Fill the frame of a cupboard's lower door. The frame is solid oak, 20 mm thick, and is glued up round this part, which then can't be taken out.

The opening, measured from its lower left corner, is 288.5 wide and 360 high. All four frame members have a groove in their inner edges, 6.2 wide and 7 deep, centred in the thickness. Both faces can be seen, and the door should look like one piece of joinery with its upright grain.

The frame takes the pull of the handle, so this part has only its own weight and the odd knock to bear. Rooms vary from 35 to 65% humidity, at which solid wood moves about 1.5% across the grain. It must neither rattle nor force the joints. Two doors per cupboard, 400 a year.

A solid panel about 300 mm wide would move 300 × 1.5% = 4.5 mm over the year. It would need deep grooves with a lot of room in them, or it would force the frame's joints. Oak-faced plywood hardly moves, so it can nearly fill the grooves and still looks like oak on both faces.

I use 6 mm plywood, which has 0.2 mm of play in the groove's width. The panel is sawn to 301.5 × 373 mm. That puts 6.5 mm of each edge in the groove and leaves 0.5 mm at the bottom, so the frame's shoulders close before the panel touches. Without glue, the 0.2 mm lets it rattle when the door shuts. Plywood sold as 6 mm can also be a few tenths off: a thin sheet rattles more and a thick one won't go in. So sheets over 6.1 mm are turned away, and a spot of glue goes in the middle of each of the four grooves. It's put at the bottom of the groove, where it fills the gap at the panel's edge, holds a thin sheet too and keeps off the faces. Plywood moves so little that the glue doesn't force the joints.

The face grain runs upright, along the 373 mm side. The grooves hide all four sawn edges, so they need no lipping.

The model, in CadQuery:

```python
"""Door panel, upright along Z, with its thickness along Y.

The origin is the panel's middle; the lower left corner of the frame's opening is at x = -144.25, z = -180.
"""

import cadquery as cq

WIDTH = 800
SIDE_T = 27
BOARD_T = 20
FLOOR_Z = 102  # underside of the base floor
RAIL_Z = 578  # underside of the drawer rails
HALF = WIDTH / 2 - SIDE_T
LEAF_T = 1.3
KNUCKLE_D = 5.6
STILE_W = 40
RAIL_W = 46
GAP = 2
HINGE_GAP = KNUCKLE_D - 2 * LEAF_T
MEETING_GAP = 3  # room for four stiles to swell and for a door's edge to swing past
DOOR_W = HALF - HINGE_GAP - MEETING_GAP / 2
RAIL_L = DOOR_W - 2 * STILE_W
PANELLED_H = RAIL_Z - FLOOR_Z - BOARD_T - 2 * GAP
PANEL_T, PANEL_GROOVE, PANEL_PLAY = 6, 7, 0.5  # sheets of at most 6.1, held by a spot of glue in each groove

border = 2 * (PANEL_GROOVE - PANEL_PLAY)
panel = cq.Workplane("XY").box(RAIL_L + border, PANEL_T, PANELLED_H - 2 * RAIL_W + border)

result = panel
```
